We need the power key's cap for a white toy quadcopter, 200,000 a year. A thumb presses it from above.

Heights are from the floor the craft stands on. The switch below has a round plunger, 2.5 mm across, whose top is at 30.8; it moves down 0.25. The switch body's top is at 26.8. The cap shows through an 8.6 mm hole in the top panel, whose outside is at about 34.5 and whose inside is at about 33. The panel goes on after the cap, from above.

It must stay on the plunger while the craft is being closed, never come out through the hole, and still be felt by the thumb when fully pressed.

The switch guides and returns the cap, so the cap only has to grip the plunger and fill the hole. It is moulded in ABS to match the white panel.

A stem 4.6 mm across reaches 2 mm down the plunger. Four slim ribs in its bore are 0.1 tight on the diameter, so they crush a little and hold without a close tolerance. A shoulder at 30.8 takes the thumb's push straight onto the plunger's end. The stem stops 2 mm above the switch body, far more than the 0.25 of travel.

The cap is 8 mm across, with 0.3 of play in the hole. A flange of 9.4 under the panel is wider than the hole and keeps the cap in. The crown is at 35, about 0.4 above the panel at the key's middle, so some 0.2 is left to feel when it is pressed. The roof is 1.3 thick and the skirt 1, and three small dimples mark the top.

The model, in CadQuery:

```python
"""Button."""

import math
import cadquery as cq

THIN_WALL = 1
CRUSH = 0.1
SNUG = 0.05
DRAFT = 0.6
CRUSH_RIB_R = 0.15  # slim, so that the ribs give before their boss does
BUTTON_D = 8
BUTTON_TOP = 35
BOARD_Z = 23
BOARD_THICK = 0.8
BOARD_TOP = BOARD_Z + BOARD_THICK
SWITCH_HIGH = 7
PLUNGER_D = 2.5
BUTTON_FLANGE_D = 9.4
BUTTON_FLANGE_Z = 31.3
BUTTON_GRIP = 2


def crush_seat(d, length, mouth):
    """A drafted bore, open below (-1) or above (1), that grips a round part on four straight ribs, which give as it is pressed in."""
    flare = mouth * length / 2 * math.tan(math.radians(DRAFT))
    seat = cq.Workplane(obj=cq.Solid.makeCone(d / 2 + SNUG - flare, d / 2 + SNUG + flare, length))
    ribs = cq.Workplane("XY").polarArray((d - CRUSH) / 2 + CRUSH_RIB_R, 45, 360, 4).circle(CRUSH_RIB_R).extrude(length)
    return seat.cut(ribs)


plunger_top = BOARD_TOP + SWITCH_HIGH
r, stem, roof, foot = BUTTON_D / 2, PLUNGER_D / 2 + SNUG + THIN_WALL, BUTTON_TOP - 1.3, plunger_top - BUTTON_GRIP
bore = PLUNGER_D / 2 - CRUSH

# the crown is a shallow dome, level at the axis
crown_x, crown_drop = r - 0.3, 0.25
crown_r = (crown_x**2 + crown_drop**2) / (2 * crown_drop)
crown_mid = (crown_x / 2, BUTTON_TOP - crown_r + math.sqrt(crown_r**2 - (crown_x / 2) ** 2))

button = (
    cq.Workplane("XZ")
    .polyline([
        (0, BUTTON_TOP), (0, roof), (bore - 0.4, roof), (bore - 0.35, plunger_top), (bore, plunger_top), (bore, foot + 0.4), (bore + 0.4, foot), (stem, foot), (stem + 0.1, roof),
        (r - THIN_WALL - 0.05, roof), (r - THIN_WALL, BUTTON_FLANGE_Z), (BUTTON_FLANGE_D / 2, BUTTON_FLANGE_Z), (BUTTON_FLANGE_D / 2, BUTTON_FLANGE_Z + THIN_WALL), (r, BUTTON_FLANGE_Z + THIN_WALL),
        (r, BUTTON_TOP - 0.5), (crown_x, BUTTON_TOP - crown_drop),
    ])
    .threePointArc(crown_mid, (0, BUTTON_TOP))
    .close()
    .revolve(360, (0, 0, 0), (0, 1, 0))
)
button = button.cut(crush_seat(PLUNGER_D, BUTTON_GRIP, -1).translate((0, 0, foot)))

dot = cq.Solid.makeCone(0.2, 0.4, 0.4)
dots = (
    cq.Workplane("XY", origin=(0, 0, BUTTON_TOP - 0.35))
    .polarArray(2.2, -135, 90, 3)
    .eachpoint(lambda loc: dot.moved(loc), useLocalCoordinates=True)
)
button = button.cut(dots)

result = button
```
